A racing quadcopter's pilot camera needs an upright mount in the nose, 500 a year. Take the lower deck's top face as z 0 and the centre line as x 0. A removable floor has its underside at z 42.5; the mount hangs from it and guides it straight down into place. Both decks have slots centred at x ±7 mm: 5.3 × 1.8 mm in the lower, which is 2 mm thick, and 5.15 × 1.65 mm in the floor, 1.5 mm thick. A block under the floor offers two M3 threads at x ±6.75, z 39, facing rearwards. A rubber foot, 8 mm across and 2.2 mm high, sits between the lower slots and should be pressed about 0.5 mm. The camera has M2 holes on a 24 to 28 mm square and a lens housing up to 20 mm wide.

The slots call for 1.5 mm sheet. Phenolic laminate is light and insulates the camera's circuit board. Two tabs at each end, 5 mm long, enter the slots. They reach 1.5 mm, so they end flush with the floor and stay inside the lower deck. A 0.4 mm lead-in helps them find their slots when the floor comes down.

No shoulder touches either deck. The two screws into the block set the height, and the edge between the lower tabs stands 1.7 mm above the deck, which presses the 2.2 mm foot by 0.5 mm and stops rattle.

The window is 22 × 24 mm. A 6 mm corner radius would pass a round 20 mm lens housing but foul a square one by 0.4 mm at each corner, so the radius is 4 mm. That clears the square housing by 0.4 mm and leaves 1.3 mm of sheet between each corner and the camera slot beside it. Four diagonal slots, 2.2 mm wide, take any M2 square from 24 to 28 mm and keep the lens centred at z 21.25. The camera's board goes behind the plate, where the heads of the two M3 screws, 5.7 mm across and 1.65 mm high, reach down to z 36.15. The top holes of a 28 mm square lie at z 35.25, so its board would lap the heads; it needs 3 mm nylon spacers on its M2 screws to stand clear of them. The tabs' lower bevels are cut first; then the sheet is turned over, drilled and routed.

CAD program (CadQuery, mm):

```python
"""Camera plate, drawn flat: X across, Y up, Z forward. The origin is on the lens axis at the rear face, 21.25 above the lower deck's top face."""

import math
import cadquery as cq

SHEET_T = 1.5
LOWER_T = 2
ARM_T = 3
SCREW_HOLE_D = 3.2
HEAD_H = 1.65
TAB_LEAD = 0.4  # lead-in on all four sides of a tab's end
RELIEF_R = 0.8  # inside corners between the tabs, for a 1.5 cutter
SPACER_L = 8
POST_L = 30
Z_LOWER = HEAD_H
Z_ARM = Z_LOWER + LOWER_T
Z_SPACER = Z_ARM + ARM_T
Z_UPPER = Z_SPACER + SPACER_L
Z_POST = Z_UPPER + SHEET_T
Z_FLOOR = Z_POST + POST_L
BLOCK_PITCH = 13.5
BLOCK_H = 7
CAMERA_H = Z_FLOOR - Z_ARM
CAMERA_QUARTER = [(16.3, 9, 10), (17.8, 13.5, 4), (15.5, 17.5, 4), (12.5, 18.5, 4)]
CAMERA_WINDOW = (22, 24, 4)  # the corners clear a square 20 mm lens housing
CAMERA_PITCH, CAMERA_SLOT_W = (24, 28), 2.2  # board camera, M2
CAMERA_TAB_X, CAMERA_TAB_L, CAMERA_TAB_ROOT = 7, 5, 20  # two tabs at each end
PAD_H = 2.2
PAD_SQUEEZE = 0.5  # the plate is pressed so far into the rubber foot when the floor is fastened


def profile(corners):
    """A face through corners (x, y, radius)."""
    points = [(x, y) for x, y, _ in corners]
    face = cq.Sketch().polygon(points + points[:1])
    for x, y, radius in corners:
        if radius:
            face.vertices(cq.selectors.NearestToPointSelector((x, y, 0))).fillet(radius).reset()
    return face


def fore(corners):
    """The same corners, mirrored below the lens axis."""
    return [(x, -y, r) for x, y, r in reversed(corners)]


def both_sides(half):
    return half + [(-x, y, r) for x, y, r in reversed(half) if x]


def bevelled(span, width):
    """A plate as long as its tabs, with their ends bevelled on both faces."""
    return (
        cq.Workplane("XY")
        .box(width, span, SHEET_T, centered=(True, True, False))
        .edges("|X")
        .chamfer(TAB_LEAD)
    )


inner, outer, tip = CAMERA_TAB_X - CAMERA_TAB_L / 2, CAMERA_TAB_X + CAMERA_TAB_L / 2, CAMERA_H / 2 + SHEET_T
quarter = CAMERA_QUARTER + [(outer, CAMERA_TAB_ROOT, 1), (outer, tip, TAB_LEAD), (inner, tip, TAB_LEAD)]
head = quarter + [(inner, CAMERA_H / 2 - RELIEF_R, RELIEF_R)]
foot = quarter + [(inner, CAMERA_H / 2 - PAD_H + PAD_SQUEEZE, RELIEF_R)]
window = cq.Sketch().rect(*CAMERA_WINDOW[:2]).vertices().fillet(CAMERA_WINDOW[2]).reset()
slot_l = (CAMERA_PITCH[1] - CAMERA_PITCH[0]) / 2 * math.sqrt(2) + CAMERA_SLOT_W

plate = (
    cq.Workplane("XY")
    .placeSketch(profile(both_sides(fore(foot) + head)))
    .extrude(SHEET_T)
    .intersect(bevelled(2 * tip, 2 * CAMERA_H))
)
plate = (
    plate.pushPoints([(x, (CAMERA_H - BLOCK_H) / 2) for x in (-BLOCK_PITCH / 2, BLOCK_PITCH / 2)])
    .circle(SCREW_HOLE_D / 2)
    .cutBlind(SHEET_T)
)
plate = plate.cut(cq.Workplane("XY").placeSketch(window).extrude(SHEET_T))
plate = plate.cut(
    cq.Workplane("XY")
    .polarArray(sum(CAMERA_PITCH) / 4 * math.sqrt(2), 45, 360, 4)
    .slot2D(slot_l, CAMERA_SLOT_W)
    .extrude(SHEET_T)
)

result = plate
```
